Two resin components leave a valve block side by side and may meet only inside a disposable mixer. This part joins block and mixer.

Datum: the block's flat underside, midway between its outlets.

- Outlets: two, 4.9 mm, at x ±4.5, each with an O-ring in a 7.4 mm recess in the block.
- Block threads: M3 at y ±15.
- Mixer: bell inlet, 15.9 mm bore and 4.2 mm deep, with a rim 18.5 mm across.
- Mixer nut: plastic, 7/8-9 thread, 30 mm across. It reaches 12 mm above the mixer's rim and needs a little air above it.
- Room: 23 mm from the datum to the block's rear edge.
- Flow: up to 12 cc/s of 5 Pa·s resin on one side, 30 bar at most.
- The mixer is changed daily; solvent flushes the outlets.

120 a year.

Daily mixer changes wear the thread, and resin and solvent wet everything, so the nose is turned from 303 stainless, which machines well. All its round features come from one bar; two passages and two screw holes are then drilled.

A flange, 40 mm across and 4 mm thick, covers both O-rings and takes two countersunk M3 screws, whose heads stay clear of the nut. At 30 bar the O-ring areas push with 2·43·3 = 258 N, or 26 MPa in each screw.

The mixer seats 20 mm below the block. The nut takes 12 of that and the flange 4, which leaves 4 mm of air. The thread has 10 mm at full diameter, about 3.5 turns, under an 18 mm neck for the tool to run out.

Two 4.8 mm passages run straight through, with 4.2 mm of metal between them. They end on a 15.9 mm spigot that enters the mixer by 4 mm, so the components stay apart until they are inside it.

The model, in CadQuery:

```python
"""Nose. Takes a bell-inlet mixer under a 7/8-9 nut."""

import cadquery as cq

RIGHT = (1, 0, 0)
DOWN = (0, 0, -1)
BOTH = (-1, 1)
MIXER_THREAD = 22.2
CLEAR = {3: 3.4, 4: 4.5, 5: 5.5, 6: 6.6, 10: 11}
PASSAGE = 4.8
NOSE_PORT = 4.5
NOSE_SCREW = 15
NOSE_NECK, NOSE_SEAT, NOSE_L = 8.5, 20, 24


def turned(corners):
    """Revolves corners (diameter, z) about the z axis."""
    section = cq.Workplane("XZ").polyline([(d / 2, z) for d, z in corners]).close()
    return section.revolve(360, (0, 0, 0), (0, 1, 0))


def countersink(body, d, points, plane):
    """For the head of an ISO 10642 screw."""
    return body.copyWorkplane(cq.Workplane(plane)).pushPoints(points).cskHole(CLEAR[d], 2 * 1.12 * d, 90)


nose = turned([(0, 0), (40, 0), (40, -4), (18, -4), (18, -NOSE_NECK), (MIXER_THREAD, -NOSE_NECK), (MIXER_THREAD, 1.5 - NOSE_SEAT),
               (19, -NOSE_SEAT), (15.9, -NOSE_SEAT), (15.9, 0.5 - NOSE_L), (15, -NOSE_L), (0, -NOSE_L)])
nose = nose.copyWorkplane(cq.Workplane("XY")).pushPoints([(s * NOSE_PORT, 0) for s in BOTH]).hole(PASSAGE)
nose = countersink(nose, 3, [(0, s * NOSE_SCREW) for s in BOTH], cq.Plane((0, 0, -4), RIGHT, DOWN))

result = nose
```
